- Upper hard stop of a lift carriage that slides on two upright rods, one stop on each.
- The rod is 19.9 mm across with a 1 mm chamfer, and has an M5 thread 13 mm deep in its top end. That end face is the datum.
- The carriage's steel beam has a 23 mm hole round the rod. Its top must stop level with the datum.
- A plastic roof lies 5 mm above the datum and must not be touched.
- If the end switch fails, the actuator drives the carriage into both stops with 3.2 kN, so 1.6 kN on each.
- Indoors; 400 a year.

The stop has to reach past a 23 mm hole and fit, screw included, into 5 mm of height. A disc of 30 mm overlaps the hole by 3.5 mm all round, and 1,600 N on that ring is 5.5 MPa.

At 4 mm thick it leaves 1 mm to the roof. That only works with a flush screw, so the centre is countersunk for M5. The screw pulls the disc onto the rod's end, and the disc's underside is then the stop face at the datum.

The carriage pushes the rim up while the screw holds the middle down. Across a diameter, with the countersink's full width taken out, bending comes to about 90 MPa, well inside what S235 allows. The screw itself sees 1,600 N on 14.2 mm², or 113 MPa.

The disc is cut by laser, countersunk, tumbled and zinc plated.

The model, in OpenSCAD:

```openscad
// Stop washer.

$fn = 96;

STOP_WASHER = [30, 4];  // diameter, thickness
SCREW = 5;
CLEAR = 5.5;
eps = 0.01;

// Hole along z for an ISO 10642 screw that goes in downwards from the face.
module countersunk(d, face) {
    r = CLEAR / 2;
    head_r = 1.12 * d;
    sink = head_r - r;  // 90 degree countersink

    translate([0, 0, -eps])
        cylinder(r = r, h = face + 2 * eps);
    translate([0, 0, face - sink])
        cylinder(r1 = r, r2 = head_r + eps, h = sink + eps);
}

difference() {
    cylinder(d = STOP_WASHER[0], h = STOP_WASHER[1]);
    countersunk(SCREW, STOP_WASHER[1]);
}
```
